A greased gear room in a robot's wrist needs a cover that comes off for service. The room opens as a 58 mm hole in a flat face, with a step 63 mm across and 1.6 mm deep round it for an O-ring of 2 mm cord. Four M3 threads lie 35 mm from the hole's centre, at 75°, 145°, 215° and 285° from the direction of the tool. On the tool side a wall rises 34.5 mm from the centre. A torch cable moves past within a 35 mm circle whose axis is 32 mm above the face. Spatter lands here. The yearly number is 1,500.

The cable leaves 32 − 17.5 = 14.5 mm above the face, so a flat plate with ordinary screw heads fits: 2.5 mm of sheet plus 3 mm of head.

The outline is a 41 mm radius round the hole, which covers the O-ring's step and leaves about 4 mm of metal outside the screw holes. Toward the tool it is cut off at 34 mm, 0.5 mm short of the wall, which is more than the 0.2 mm that the lid can shift on its screws. No screw can stand there, so the sheet has to bridge 68 mm between two screws. That span is why I take 2.5 mm steel and not a thin cover. Lying flat on the face, the lid squeezes the 2 mm cord to 1.6 mm.

It is laser-cut from DC01 with four 3.4 mm holes and painted. There is no bend and no tool to pay for, and steel stands up to spatter better than plastic.

The part in FreeCAD (millimetres):

```python
"""Wrist lid."""

import math
import FreeCAD as App
import Part
from FreeCAD import Vector

SHEET = 2.5
M3_CLEAR = 3.4  # ISO 273 medium


def polar(radius, angle, at=(0, 0)):
    return Vector(at[0] + radius * math.cos(math.radians(angle)), at[1] + radius * math.sin(math.radians(angle)), 0)


def sketch(outline):
    """An outline is a belt laid anticlockwise round circles (a, b, radius)."""
    pairs = zip(outline, outline[1:] + outline[:1])
    leave = [math.degrees(math.atan2(q[1] - p[1], q[0] - p[0]) - math.acos((p[2] - q[2]) / math.dist(p[:2], q[:2]))) for p, q in pairs]
    edges = []
    for k, (*centre, radius) in enumerate(outline):
        start = polar(radius, leave[k - 1], centre)
        edges.append(Part.LineSegment(polar(outline[k - 1][2], leave[k - 1], outline[k - 1]), start).toShape())
        turn = (leave[k] - leave[k - 1]) % 360
        edges.append(Part.Arc(start, polar(radius, leave[k - 1] + turn / 2, centre), polar(radius, leave[k], centre)).toShape())
    return Part.Face(Part.Wire(edges))


CAP_SCREWS = [polar(35, a) for a in (75, 145, 215, 285)]
WRIST_LID = [(0, 0, 41), (29, -24, 5), (29, 24, 5)]

piece = sketch(WRIST_LID).extrude(Vector(0, 0, SHEET))
windows = [Part.makeCylinder(M3_CLEAR / 2, SHEET + 2, at - Vector(0, 0, 1)) for at in CAP_SCREWS]

result = piece.cut(windows)
Part.show(result)
```
